A wheel motor's rotor shaft must also drive the first planetary stage. It gives 50 N m at peak and runs up to 3,500 rpm. A 40 N m brake acts on its far end.

Positions are from the drive's mounting face, positive toward the wheel:
- three 27-tooth planets, module 2, 20°, orbiting at 45 radius, from 33.75 to 63.75; a thrust button on the next carrier follows at 64.3
- oil seal for a 42 shaft, 6 to 14
- ball bearing 45 bore, -18 to -2
- rotor stack 55 bore, -126 to -46, shrunk on
- ball bearing 30 bore, -168 to -152
- brake hub 25 bore, -204 to -176, with an 8 × 7 × 25 key and a circlip behind it
- encoder magnet on an 8 mm stem, seated at -232

The gear end runs in oil, the rest dry. Quantity: 120 a year.

The orbit of 45 mm with 27-tooth planets leaves room for an 18-tooth sun, 40 mm over its tips. That is too small to bore and key well, so I cut the teeth on the shaft itself. It is turned from 16MnCr5, hobbed, case-hardened on the teeth and seal track, and ground on its seats.

A 62 mm collar stands between rotor and front bearing. From there the diameters fall toward both ends. The 45 mm bearing passes over the 42 mm seal track and the 40 mm sun. From the other end, rotor, rear bearing and brake go onto 55, 30 and 25 mm. Nothing is pressed across a finished seat of its own size.

The rotor seat is 0.06 over size for the shrink fit. A 30 mm groove behind the teeth lets the hob run out; there 50 N m gives 9 MPa. The end is bored 8.05 for the magnet's stem.

CAD program (build123d, mm):

```python
"""Motor shaft."""

import math
from typing import NamedTuple
from build123d import *

class Holes(NamedTuple):
    """One row of a hole table. kind: drill, flat (bottom), ream or tap; a tapped hole is threaded to depth and drilled to core."""

    at: list
    way: tuple
    d: float
    depth: float
    kind: str = "drill"
    core: float = 0
    pitch: float = 0


UP = (0, 0, 1)
COARSE = {3: 0.5, 4: 0.7, 6: 1, 8: 1.25, 10: 1.5, 14: 2, 16: 2}
EDGE = 0.5  # chamfer on turned corners that name no other
MODULE = 2
SUN_TEETH = 18
PLANET_TEETH = 27
SPLINE_TEETH = 27
BACKLASH = 0.12
SUN_R, PLANET_R, SPLINE_R = (MODULE * (z + 2) / 2 for z in (SUN_TEETH, PLANET_TEETH, SPLINE_TEETH))
SUN_Z = ((33, 64), (96, 126.5))
TIGHT = 0.005
SHRUNK = 0.03
STACK_Z = (-126, -46)
BALL_Z = (-18, -168)
SHAFT_END = -232
KEY_Z, KEY_SIZE, KEY_FLOOR = -190, (8, 7, 25), 8.5  # DIN 6885 A
BRAKE_SEAT, CLIP_GROOVE = (-208.5, -176), (11.95, -205.3, -204)  # DIN 471, 25 x 1.2
MOTOR_SHAFT = [(0, SHAFT_END), (10, SHAFT_END), (10, BRAKE_SEAT[0]), (12.5, BRAKE_SEAT[0]), (12.5, BRAKE_SEAT[1]), (15 + TIGHT, BRAKE_SEAT[1]), (15 + TIGHT, BALL_Z[1] + 16), (18, BALL_Z[1] + 16), (18, STACK_Z[0]), (27.5 + SHRUNK, STACK_Z[0], 1), (27.5 + SHRUNK, STACK_Z[1]), (31, STACK_Z[1]),
               (31, -21), (26, -21), (26, BALL_Z[0]), (22.5 + TIGHT, BALL_Z[0]), (22.5 + TIGHT, -1), (21, -1), (21, 16, 0), (SUN_R, 18), (SUN_R, SUN_Z[0][1]), (0, SUN_Z[0][1])]
MOTOR_GROOVES, MAGNET_HOLE = [(15, 18, SUN_Z[0][0]), CLIP_GROOVE], [Holes([(0, 0, SHAFT_END)], UP, 8.05, 6, "flat")]


def broken(profile):
    """The half section with its outside corners chamfered."""
    points = []
    for before, here, after in zip(profile[-1:] + profile, profile, profile[1:] + profile[:1]):
        p = Vector(*here[:2])
        back, on = (Vector(*before[:2]) - p).normalized(), (Vector(*after[:2]) - p).normalized()
        size = here[2] if len(here) > 2 else EDGE * (p.X > 0 and on.cross(back).Z > 0.99)
        points += [(q.X, q.Y) for q in ((p + back * size, p + on * size) if size else (p,))]
    return points


def half_section(profile, grooves=()):
    """A sketch to revolve about Z; grooves: (root radius, from, to)."""
    with BuildSketch(Plane.XZ) as sketch:
        Polygon(*broken(profile), align=None)
        for root, low, high in grooves:
            with Locations((root, low)):
                Rectangle(200, high - low, align=(Align.MIN, Align.MIN), mode=Mode.SUBTRACT)
    return sketch.sketch


def drill(table):
    """Cuts the holes of a table into the part that is being built."""
    for row in table:
        r = row.d / 2
        outline = [(0, -0.5), (r, -0.5), (r, row.depth)]
        if row.core:
            r = (row.d - (row.pitch or COARSE[row.d] if row.kind == "tap" else 0.3)) / 2
            outline += [(r, row.depth), (r, row.core)]
        outline.append((0, outline[-1][1] + (0 if row.kind == "flat" else r * math.tan(math.radians(31)))))
        tool = Solid.revolve(Face(Wire.make_polygon([(x, 0, z) for x, z in outline])), 360, Axis.Z)
        add([Plane(p, z_dir=row.way).location * tool for p in row.at], mode=Mode.SUBTRACT)


def flank_angle(teeth, r, backlash):
    """Half the angle that a 20 degree involute tooth takes up at radius r."""
    pitch_r, pressure = MODULE * teeth / 2, math.radians(20)
    roll = math.acos(min(pitch_r * math.cos(pressure) / r, 1))
    return math.pi / 2 / teeth - backlash / 2 / pitch_r + math.tan(pressure) - pressure - math.tan(roll) + roll


def polar(r, angle):
    return (r * math.cos(angle), r * math.sin(angle))


def gaps_section(teeth, z):
    """The gaps of a hobbed wheel with a tooth on +x."""
    pitch_r, step = MODULE * teeth / 2, 2 * math.pi / teeth
    root = pitch_r - 1.25 * MODULE
    start = max(pitch_r * math.cos(math.radians(20)), root + 0.6 * MODULE)
    flank = [(r, flank_angle(teeth, r, BACKLASH)) for r in (start + (pitch_r + 1.25 * MODULE - start) * k / 4 for k in range(5))]
    foot = [(root, flank[0][1] + 0.3 * MODULE / root), (root + 0.18 * MODULE, flank[0][1] + 0.05 * MODULE / root), flank[0]]
    with BuildSketch() as gap:
        with BuildLine():
            for side in (lambda a: a, lambda a: step - a):
                ThreePointArc(*[polar(r, side(a)) for r, a in foot])
                Spline(*[polar(r, side(a)) for r, a in flank])
            for r, a in (foot[0], flank[-1]):
                Line(polar(r, a), polar(r, step - a))
        make_face()
    return [Pos(0, 0, z) * Rot(0, 0, 360 * k / teeth) * gap.face() for k in range(teeth)]


with BuildPart() as part:
    revolve(half_section(MOTOR_SHAFT, MOTOR_GROOVES))
    extrude(gaps_section(SUN_TEETH, SUN_Z[0][0]), amount=SUN_Z[0][1] - SUN_Z[0][0], dir=UP, mode=Mode.SUBTRACT)
    with BuildSketch(Plane.YZ.offset(KEY_FLOOR)):
        with Locations((0, KEY_Z)):
            SlotOverall(KEY_SIZE[2], KEY_SIZE[0], rotation=90)
    extrude(amount=KEY_SIZE[1], mode=Mode.SUBTRACT)
    drill(MAGNET_HOLE)

result = part.part
```
